When a cylinder pulls, its ball screw tries to lift a pair of bearings out of their block. This part holds the outer rings down.

Heights are from the block's top face.
- Outer ring: 32 mm outside, standing 2 mm out of the block. Its solid rim reaches in to 26 mm diameter; inside that the seal stands still, and the inner ring and screw turn.
- The pair's height varies from set to set. The rings must be nipped by 0.02 mm.
- Block: four M5 threads on a 41 mm circle, 13 mm deep.
- Around it lies a rubber-like buffer ring, 56 mm inside.
- A piston can come down to 5 mm above the face.
- Pull: 2,000 N continuous, 6,800 N at the motor's peak.
- Greased, closed space. 500 a year.

A nip of 0.02 mm on bearings of varying height cannot come from a fixed depth. The retainer is therefore screwed down solid on the block, and its underside is ground to suit each measured pair. C45 grinds well and is stiff in a thin section; the part is turned from bar, drilled in a jig and blackened.

It is 5 mm thick, all the height there is, so the M5 heads are countersunk. The 54 mm outside leaves 1 mm to the buffer.

A recess of 32.1 mm, turned 2.1 mm deep, centres on the upper ring. The lip above it is 2.9 mm thick and bored 26 mm, so it covers the ring's solid rim and nothing that turns. At 6,800 N the full lip sees 6,800 / (π x 32.1 x 2.9) = 23 MPa in shear; the countersinks take away a little of that section.

Grinding the underside only makes the recess shallower, so it has to start deeper than the pair stands out. At 2 mm deep, a pair that stands out 2 mm would leave 0.02 mm to grind, and a higher one would be nipped too hard with no cure. At 2.1 mm the same pair leaves 0.12 mm to grind, and pairs standing up to 2.12 mm out are served.

The model, in CadQuery, shows the part before grinding:

```python
"""Bearing retainer. Screwed down solid on the block; its underside is ground to suit the measured pair, so that the lip nips the outer rings by 0.02."""

import cadquery as cq

LEAD_IN = 0.5
CLEARANCE = {2: 2.4, 3: 3.4, 4: 4.5, 5: 5.5, 8: 9}
SUNK_HEAD = 2.24  # ISO 10642: head over thread
BEARING_OD = 32
BEARING_PROUD = 2  # the pair stands out of its seat and centres the retainer
ABUTMENT_D = 26
RETAINER_D, RETAINER_T, RETAINER_CIRCLE, RETAINER_RECESS = 54, 5, 41, BEARING_OD + 0.1
RETAINER_DEPTH = BEARING_PROUD + 0.1  # of the recess as turned; grinding the underside makes it shallower


def half_section(*points):
    """Half the section of a round piece, from (diameter, z) points."""
    return cq.Workplane("XZ").polyline([(d / 2, z) for d, z in points]).close()


def retainer_bore_points():
    """The inside of the retainer from below: lead-in, recess for the upper bearing and lip."""
    return [(RETAINER_RECESS + 2 * LEAD_IN, 0), (RETAINER_RECESS, LEAD_IN), (RETAINER_RECESS, RETAINER_DEPTH), (ABUTMENT_D, RETAINER_DEPTH),
            (ABUTMENT_D, RETAINER_T)]


retainer = (
    half_section(*retainer_bore_points(), (RETAINER_D, RETAINER_T), (RETAINER_D, LEAD_IN), (RETAINER_D - 2 * LEAD_IN, 0))
    .revolve(360, (0, 0, 0), (0, 1, 0))
    .faces(">Z")
    .workplane(origin=(0, 0, RETAINER_T))
    .polarArray(RETAINER_CIRCLE / 2, 0, 360, 4)
    .cskHole(CLEARANCE[5], SUNK_HEAD * 5, 90)
)

result = retainer
```
